Front half of a camping lantern's body, 100,000 a year: it carries the controls and shares a 15 N lift at the lamp's neck. With x across, y up from the ground and z forward from the seam, places as x/y, it meets a rear half (half width 38.5 mm at y 48, 35 at y 90; bosses ending at z 12, x ±24, y 47/98), a base at y 9.5 (screws x ±27, z 27.5) and the neck's groove, 42.8 mm across, y 106.2–109. Inside sit a circuit board, face z 24 (screws ±21/57.5, ±15.5/98.5), a 36 mm speaker (0/35, face z 34), a 1.6 mm antenna tail (−31.5/32) and, flanged at z 30, 6.3 mm buttons (x −9.9/1.6, y 60.2/74.2), a 12 × 13.6 mm button (0/92.9), a 5.2 × 9.4 mm slider moving ±2 (12.3/68.2) and a 3 mm indicator (10.4/92.6).

Nearly everything this shell holds faces forward, so it is injection moulded in ABS and drawn along z. Bosses, button guides and speaker ring then all lie along the pull. Only the bottom rim and the base's screw holes need a slide, from below.

The wall is 2.3 mm. At the top it enters the neck's 2.8 mm groove through a half opening of 21.6 mm radius, and so takes the lift. A lip 1.1 mm long on the rim laps into the rear half and lines up the seam.

The button guides end at z 30.3, 0.3 mm ahead of the flanges, so that no switch is held down. The slider's slot is 14.4 mm long: 9.4 mm of slider, 4 mm of travel and 0.5 mm spare at each end.

The speaker drops into a ring of 36.2 mm bore, behind seventeen 2 mm holes with 53 mm² of open area. A recess 0.5 mm deep frames the radio controls.

The model, in CadQuery:

```python
"""Front shell."""

from math import cos, pi, radians, sin, tan
import cadquery as cq

DRAFT, PLAY = 0.6, 0.2
BASE_H, BODY_TOP, WALL, LIP, CROWN = 9.5, 109, 2.3, 1.1, 1.2
BODY = [(6, 35.5, 15, 3.3), (27, 38, 14.5, 3), (48, 38.5, 14, 2.6), (69, 37.5, 14, 1.9),
        (90, 35, 13.5, 1.3), (111, 30.8, 12, 0.9)]  # height, half width, corner, its bulge
SHELL_SCREWS, SHELL_JOINT = [(x, y) for x in (-24, 24) for y in (47, 98)], 12
BASE_SCREW_X = 27
BASE_SCREW_Y = 27.5
FASCIA, FASCIA_Y, FASCIA_DEPTH = (36.8, 28.2), 67.2, 0.5
KEYS = [(x, y) for y in (74.2, 60.2) for x in (-9.9, 1.6)]
KEY_D = 6.3
LIGHT_KEY, LIGHT_SIZE, LAMP = (0, 92.9), (12, 13.6), (10.4, 92.6)
SLIDER = (12.3, 68.2)
SLOT = (5.6, 14.4)
SPEAKER_Y, SOUND_RINGS, SOUND_D = 35, (5, 10), 2
SPEAKER_D = 36
SPEAKER_SEAT = 34
KEY_SEAT = 30
FLANGE = 1
SWITCH_H = 5
BOARD_FACE, GUIDE = KEY_SEAT - FLANGE - SWITCH_H, KEY_SEAT + 0.3  # the guides end short of the flanges: no switch is held down
BOARD_SCREWS = [(-21, 57.5), (21, 57.5), (-15.5, 98.5), (15.5, 98.5)]
PIVOT_Y = 32
TAIL_X = -31.5
TAIL_T = 1.6
GROOVE_R = 21.4


def rod(d, z0, z1, at, draft=0):
    """Round bosses or holes, d across at z0 and drafted toward z1."""
    return (
        cq.Workplane("XY", origin=(0, 0, z0))
        .pushPoints(at)
        .circle(d / 2)
        .extrude(z1 - z0, taper=draft)
    )


def pad(w, h, z0, z1, at, draft=0, r=0):
    """Rectangular pads or pockets, w by h at z0 and drafted toward z1."""
    section = cq.Sketch().rect(w, h)
    if r:
        section = section.vertices().fillet(r)
    return (
        cq.Workplane("XY", origin=(0, 0, z0))
        .pushPoints(at)
        .placeSketch(section)
        .extrude(z1 - z0, taper=draft)
    )


def oblong(w, h, z0, z1, at, draft=0):
    """A round-ended pad or slot that is long in y."""
    return (
        cq.Workplane("XY", origin=(*at, z0))
        .slot2D(h, w, 90)
        .extrude(z1 - z0, taper=draft)
    )


def light_key(grow, z0, z1):
    """The light key's rounded trapezoid, grown all round and drafted toward z1."""
    w, h = LIGHT_SIZE
    angle = radians(86.5)
    width = w + 2 * grow * (1 / sin(angle) + 1 / tan(angle))
    section = cq.Sketch().trapezoid(width, h + 2 * grow, 86.5).vertices().fillet(2.4 + grow)
    return (
        cq.Workplane("XY", origin=(*LIGHT_KEY, z0))
        .placeSketch(section)
        .extrude(z1 - z0, taper=DRAFT)
    )


def outline(y, half, corner, bulge, inset, reach=15):
    """The body's section: crowned faces and bulged corners; one half, run on by reach past the seam."""
    h, k = half - inset, corner - 0.6 * inset
    a, b, m = h - CROWN, h - k, h - (k + CROWN) / 2 + 0.7 * bulge * k / corner
    x = h + CROWN * reach / b
    return (
        cq.Workplane("XZ", origin=(0, y, 0))
        .moveTo(x, -reach)
        .lineTo(a, b)
        .threePointArc((m, m), (b, a))
        .threePointArc((0, h), (-b, a))
        .threePointArc((-m, m), (-a, b))
        .lineTo(-x, -reach)
        .close()
        .val()
    )


def hull(inset, below=0):
    """Half of the barrel-shaped body, inset from its skin, from below the seam outward."""
    barrel = cq.Solid.makeLoft([outline(*row, inset) for row in BODY])
    top, lean = BODY_TOP - inset, tan(radians(1))
    trim = (
        cq.Workplane("YZ")
        .polyline([(BASE_H, -below), (top + below * lean, -below), (top - 60 * lean, 60), (BASE_H, 60)])
        .close()
        .extrude(60, both=True)
    )
    half = cq.Workplane(obj=barrel).intersect(trim)
    if not inset:
        half = half.faces("<Y or >Y").edges("not <Z").chamfer(0.7)
    return half


core = hull(1)

ties = [(x * 1.3, y) for x, y in SHELL_SCREWS]
inside = (
    rod(6, 40, SHELL_JOINT, SHELL_SCREWS, DRAFT)
    .union(pad(12, 1.6, 40, SHELL_JOINT + 2, ties, DRAFT))
    .union(rod(5, 40, BOARD_FACE, BOARD_SCREWS, DRAFT))
    .union(pad(10, 6, 40, TAIL_T / 2, [(TAIL_X - 1.8, PIVOT_Y)], DRAFT, 2.6))
    .union(rod(KEY_D + 3.2, 40, GUIDE, KEYS, DRAFT))
    .union(light_key(1.6, 40, GUIDE))
    .union(oblong(SLOT[0] + 3, SLOT[1] + 3, 40, GUIDE, SLIDER, DRAFT))
    .union(rod(SPEAKER_D + 2.8, 40, SPEAKER_SEAT - 2.5, [(0, SPEAKER_Y)], DRAFT))
    .cut(rod(SPEAKER_D + 0.2, SPEAKER_SEAT - 2.5, SPEAKER_SEAT, [(0, SPEAKER_Y)]))
    .cut(rod(SPEAKER_D - 2.4, SPEAKER_SEAT, 40, [(0, SPEAKER_Y)], 1))
    .intersect(core)
)

# bosses for the base's screws and half of the antenna's collar
bosses = (
    pad(5.4, 8.4, 40, BASE_SCREW_Y - 2.7, [(x, BASE_H + 3.9) for x in (-BASE_SCREW_X, BASE_SCREW_X)], DRAFT)
    .faces("<Z")
    .edges("|Y")
    .fillet(2.3)
    .intersect(core)
)
collar = (
    cq.Workplane("YZ", origin=(-37.4, PIVOT_Y, 0))
    .moveTo(-3.7, 0)
    .threePointArc((0, 3.7), (3.7, 0))
    .close()
    .extrude(-1.9)
)

# Holes for the base's screws
base_pilots = (
    cq.Workplane("XZ", origin=(0, BASE_H, 0))
    .pushPoints([(-BASE_SCREW_X, BASE_SCREW_Y), (BASE_SCREW_X, BASE_SCREW_Y)])
    .circle(1.05)
    .extrude(-7)
)

# Half of the opening for the globe's neck and half of the antenna's
neck_notch = cq.Workplane("XZ", origin=(0, BODY_TOP + 1, 0)).circle(GROOVE_R + PLAY).extrude(5)
antenna_notch = (
    cq.Workplane("YZ", origin=(-34, PIVOT_Y, -1.5))
    .slot2D(3 + 5.1, 5.1, 90)
    .extrude(-6)
)

fascia = pad(*FASCIA, 30, 40, [(0, FASCIA_Y)], r=5).cut(hull(FASCIA_DEPTH))

seam = hull(1.25).faces("<Z").val()
body = hull(0).union(cq.Solid.extrudeLinear(seam, cq.Vector(0, 0, -LIP))).cut(fascia)
skin = max(body.faces().vals(), key=lambda f: len(f.innerWires()))
body = body.newObject(skin.innerWires()[0].Edges()).chamfer(FASCIA_DEPTH - 0.1)

sound = [(0, SPEAKER_Y)] + [
    (r * cos(k * pi / 4), SPEAKER_Y + r * sin(k * pi / 4)) for r in SOUND_RINGS for k in range(8)
]
result = (
    body.cut(hull(WALL, 3))
    .union(inside)
    .union(bosses)
    .union(collar)
    .cut(base_pilots)
    .cut(neck_notch)
    .cut(antenna_notch)
    .cut(rod(KEY_D + 2 * PLAY, KEY_SEAT, 40, KEYS, DRAFT))
    .cut(light_key(PLAY, KEY_SEAT, 40))
    .cut(oblong(*SLOT, KEY_SEAT, 40, SLIDER, DRAFT))
    .cut(rod(3.3, KEY_SEAT, 40, [LAMP]))
    .cut(rod(SOUND_D, SPEAKER_SEAT, 40, sound))
    .cut(rod(2.2, SHELL_JOINT, 33, SHELL_SCREWS[::2], DRAFT))
    .cut(rod(2.2, SHELL_JOINT, 28, SHELL_SCREWS[1::2], DRAFT))
    .cut(rod(1.8, BOARD_FACE, BOARD_FACE + 6.5, BOARD_SCREWS))
    .cut(rod(2.2, TAIL_T / 2, 22, [(TAIL_X, PIVOT_Y)], DRAFT))
)
```
